Each leg of a 32 kg drone ends on a runner, and this piece joins the two. Measure everything from the runner's axis, along the leg.

The runner is an aluminium 6061 tube, 20 mm outside with a 1.5 mm wall. The leg is a carbon tube, 20 mm outside and 17 inside, whose lower end stands 16 mm up from the datum. It leans 16° sideways, square to the runner, and the two axes meet. A 3.4 mm hole crosses the leg 30 mm up, parallel to the runner.

In the worst landing, on one runner at 3 g, a leg takes 471 N upright. The joint to the runner is permanent. The aircraft lands in wet, sprayed fields and is carried about all day, so mass counts. We need 1,200 a year.

The leg is carbon and the runner aluminium, so the piece has to be welded at one end and plugged into a tube at the other. I turn it from 20 mm 6061 bar, which welds to the runner's own alloy, and paint it with the runner. The plug is masked and stays bare, as epoxy on paint holds no better than the paint.

The lower end is cut to a saddle of 20 mm diameter. As the leg leans square to the runner, the saddle is square too, and its cheeks reach down to 4 mm above the runner's axis for a long weld.

At 16 mm a shoulder as wide as the leg takes the landing load on the tube's end, so the bond is not sheared by it. Above it a 16.7 mm plug goes 30 mm into the leg and leaves 0.15 mm all round for epoxy. Glass beads of 0.1 mm in the epoxy keep the carbon off the bare aluminium, which would corrode against it in the wet. A cross hole at 30 mm takes an M3 bolt, which holds the leg if the bond lets go. It goes in wet with the same epoxy, to seal the hole.

A 12 mm bore saves mass. The sideways part of 471 N, 130 N at 16 mm, bends the plug's root by only 6 MPa.

CAD program (build123d, mm):

```python
"""Skid spigot."""

import math
from collections import namedtuple
from build123d import *

LEAD_IN = 0.5
SKID_D = 20
LEG_D = 20
LEG_BORE = 17
SPIGOT_Z, SPIGOT_BOLT, SPIGOT_BORE = (4, 16, 46), 30, 12
PITCH = {3: 0.5, 4: 0.7, 5: 0.8, 8: 1.25}
CLEAR = {3: 3.4, 4: 4.5, 5: 5.5}
UP = (Align.CENTER, Align.CENTER, Align.MIN)
Y = Vector(0, 1, 0)


def outline(*corners):
    """A face through corners (x, y), or (x, y, radius) where the corner is rounded."""
    spots, runs = [Vector(*c[:2]) for c in corners], []
    for k, corner in enumerate(corners):
        p, r = spots[k], corner[2] if len(corner) > 2 else 0
        a, b = (spots[k - 1] - p).normalized(), (spots[(k + 1) % len(spots)] - p).normalized()
        half = math.radians(a.get_angle(b)) / 2
        runs.append((p + a * (r / math.tan(half)), p + (a + b).normalized() * (r / math.sin(half) - r), p + b * (r / math.tan(half))) if r else (p, None, p))
    edges = []
    for (start, middle, end), following in zip(runs, runs[1:] + runs[:1]):
        if middle is not None:
            edges.append(Edge.make_three_point_arc(start, middle, end))
        if (following[0] - end).length > 1e-6:
            edges.append(Edge.make_line(end, following[0]))
    face = Face(Wire(edges))
    return face if face.normal_at().Z > 0 else -face


def round_bar(at, way, d, length, mode=Mode.ADD):
    with Locations(Plane(Vector(at), z_dir=way)):
        Cylinder(d / 2, length, align=UP, mode=mode)


def spun(profile, mode=Mode.ADD):
    """Revolves corners (radius, z) about z."""
    revolve(Plane.XZ * outline(*profile), Axis.Z, mode=mode)


Bore = namedtuple("Bore", "at way d depth kind pitch", defaults=("drill", None))
SINK_D = 6.9


def core_of(bore):
    """Diameter and depth of the hole that is drilled before tapping or blind reaming."""
    if bore.kind == "ream blind":
        return round(bore.d - 0.2, 1), bore.depth + 0.6
    pitch = bore.pitch or PITCH[bore.d]
    return round(bore.d - pitch, 1), bore.depth + (2 * pitch if bore.kind == "tap" else 0)


def cut_holes(bores):
    for bore in bores:
        round_bar(bore.at, bore.way, bore.d, bore.depth, Mode.SUBTRACT)
        if bore.kind in ("tap", "ream blind"):
            round_bar(bore.at, bore.way, *core_of(bore), Mode.SUBTRACT)
        if bore.kind in ("sink", "seat"):
            mouth = SINK_D if bore.kind == "sink" else bore.d + 2 * LEAD_IN
            with Locations(Plane(Vector(bore.at), z_dir=bore.way)):
                Cone(mouth / 2, bore.d / 2, (mouth - bore.d) / 2, align=UP, mode=Mode.SUBTRACT)


SPIGOT_HOLES = [Bore((0, LEG_D / 2, SPIGOT_BOLT), -Y, CLEAR[3], LEG_D)]
SPIGOT_R = LEG_BORE / 2 - 0.15
SPIGOT_PROFILE = [(SPIGOT_R - 0.6, SPIGOT_Z[2]), (SPIGOT_R, SPIGOT_Z[2] - 0.6), (SPIGOT_R, SPIGOT_Z[1]), (LEG_D / 2, SPIGOT_Z[1]), (LEG_D / 2, SPIGOT_Z[0])]

with BuildPart() as spigot:
    spun([(SPIGOT_BORE / 2, SPIGOT_Z[2]), *SPIGOT_PROFILE, (SPIGOT_BORE / 2, SPIGOT_Z[0])])
    round_bar((0, -LEG_D, 0), Y, SKID_D, 2 * LEG_D, Mode.SUBTRACT)
    cut_holes(SPIGOT_HOLES)

result = spigot.part
```
